- Front half of a small vacuum gate valve's body. It carries the seat on which a sliding gate shuts a 40 mm bore.
- Datum: bore axis and valve mid-plane; x up along the stroke, z along the flow.
- Gate: z = ±5, 56.2 mm wide, rises 45 mm. Its rim has a 20.35 mm radius and 15° flanks under the bore, and a 46.15 mm arch with its crown at x = 22.65 above. A 1.5 mm high bead follows it at z = -1.4 and +3, and needs a 1.15 mm gap. A toe at z = -5 to -3.5 reaches 1.15 mm lower than the rim, and stops the gate on the seat.
- Rear half: joins at z = -4.5.
- Port flange: 43.95 mm spigot, entering 1.5 mm from z = 13.
- Clamping bar: against z = 7.5, x = 58 to 65.15.
- Copper gasket: on top at x = 65.15, under a 13.5 by 62.5 mm knife edge at 160 N/mm.
- 535 N down the gate, 400 N across it; 30 Nm from the pipe.
- 1e-10 mbar, ungreased, 200 °C; 250 °C when baked with the gate open.
- 500 a year.

The seat must be smooth and tight to 1e-10 mbar, so I mill this half from 304L plate; a casting could be porous. The seam at z = -4.5 leaves both bead lines in this piece, and no weld crosses the seat.

- **Seat:** all its faces run parallel to the flow and look up, so one straight stroke squeezes the bead. A U of 21.5 mm radius passes under the bore and a 45 mm arch over it, each 1.15 mm off the gate's rim. The toe lands on the foot of the U, which limits the squeeze. The 15° flanks free the bead after 0.35/sin 15° = 1.4 mm of lift.
- **Corners:** the arch sweeps into the flanks at 4 mm radius, which a cutter can reach.
- **Pocket:** its wall at z = 5.5 is 0.5 mm from the gate, which leans there under pressure. Higher up it is 59 mm wide, to pass the gate.
- **Neck:** 66 by 12 mm outside, as far as the seam. The long rim under the knife is 2 mm wide and sees 160/2 = 80 MPa.
- **Socket:** 44 mm, 1.5 mm deep, centres the flange.

The model, in CadQuery:

```python
"""Body."""

from math import cos, hypot, radians, sin, sqrt
import cadquery as cq

BORE = 40  # the KF 50 ports funnel down to the gate of the DN 40 size
NECK_W, NECK_T, NECK_R = 66, 15, 3
HUB_D, HUB_T, HUB_R = 71, 19, 5
BOSS_D, BOSS_FACE, BOSS_R, BLEND = 66, 13, 3, 2
SPLIT = NECK_T / 2 - NECK_R  # the seam lies off the middle, so that the seat is in one piece
SLOT_W = 59
SLOT_T = 11
SOCKET_D, SOCKET_H = 44, 1.5  # centres a port flange
MARK_AT, MARK_R, MARK_W, MARK_H = 47, 4, 1, 0.3  # a triangle tells the seat side
SEAT_R, FLANK, ARCH_R, CORNER_R, LEDGE = 21.5, 15, 45, 4, 1
BAR_Z = 58
BAR_T = 7.5
BONNET_Z = BAR_Z + BAR_T
GASKET_T = 0.5
BITE = 0.15  # 160 N/mm sink the knife until it bears 0.5 wide, at 320 MPa
HEEL_H = GASKET_T - BITE
NECK_TOP = BONNET_Z - HEEL_H


def u_seat(floor):
    """The lower seat: an arc under the opening, and two flanks."""
    a = radians(FLANK)
    x, y = -SEAT_R * sin(a), SEAT_R * cos(a)
    knee = (SLOT_W / 2 * cos(a) - SEAT_R) / sin(a)  # where the flanks reach the slot's width
    return (
        cq.Workplane("XY", origin=(0, 0, floor))
        .moveTo(x, y)
        .lineTo(knee, SLOT_W / 2)
        .lineTo(NECK_TOP, SLOT_W / 2)
        .lineTo(NECK_TOP, -SLOT_W / 2)
        .lineTo(knee, -SLOT_W / 2)
        .lineTo(x, -y)
        .threePointArc((-SEAT_R, 0), (x, y))
        .close()
        .extrude(-SLOT_T)
    )


def arch_seat(floor):
    """The upper seat: an arc over the opening that sweeps up into the same flanks."""
    arch = (
        cq.Workplane("XY", origin=(SEAT_R - ARCH_R, 0, floor + 1))
        .circle(ARCH_R)
        .extrude(-SLOT_T - 2)
    )
    return u_seat(floor).cut(arch).edges("|Z").edges("<X").fillet(CORNER_R)


def shell():
    """Hub and neck from the seam outward, with the opening and the flange's socket."""
    # the blend touches the hub's rounded corner and the side of the boss
    corner_x, corner_z = HUB_D / 2 - HUB_R, HUB_T / 2 - HUB_R
    run = BOSS_D / 2 + BLEND - corner_x
    rise = sqrt((HUB_R + BLEND) ** 2 - run**2)
    k = HUB_R / hypot(run, rise)
    hub = (
        cq.Workplane(cq.Plane(origin=(0, 0, 0), xDir=(-1, 0, 0), normal=(0, 1, 0)))
        .moveTo(0, -SPLIT)
        .lineTo(HUB_D / 2, -SPLIT)
        .lineTo(HUB_D / 2, corner_z)
        .tangentArcPoint((corner_x + k * run, corner_z + k * rise), relative=False)
        .tangentArcPoint((BOSS_D / 2, corner_z + rise), relative=False)
        .lineTo(BOSS_D / 2, BOSS_FACE - BOSS_R)
        .tangentArcPoint((BOSS_D / 2 - BOSS_R, BOSS_FACE), relative=False)
        .lineTo(0, BOSS_FACE)
        .close()
        .revolve(360, (0, 0, 0), (0, 1, 0))
    )
    neck = (
        cq.Workplane("XY", origin=(0, 0, -SPLIT))
        .box(NECK_TOP, NECK_W, SPLIT + NECK_T / 2, centered=(False, True, False))
        .edges("|X")
        .edges(">Z")
        .fillet(NECK_R)
    )
    body = hub.union(neck)
    joint = [
        e
        for e in body.edges().vals()
        if 0 < e.BoundingBox().xmin and e.BoundingBox().xmax < HUB_D / 2 - 0.01
    ]
    return (
        body.newObject(joint)
        .fillet(BLEND)
        .faces(">Z")
        .workplane(origin=(0, 0, BOSS_FACE))
        .cboreHole(BORE, SOCKET_D, SOCKET_H)
    )


def mark_outline():
    plane = cq.Plane(origin=(MARK_AT, 0, NECK_T / 2), xDir=(-1, 0, 0), normal=(0, 0, 1))
    return cq.Workplane(plane).polygon(3, 2 * MARK_R)


mark = (
    mark_outline()
    .offset2D(MARK_W / 2)
    .extrude(-MARK_H)
    .cut(mark_outline().offset2D(-MARK_W / 2).extrude(-MARK_H))
)

result = shell().cut(u_seat(LEDGE)).cut(arch_seat(SLOT_T / 2)).cut(mark)
```
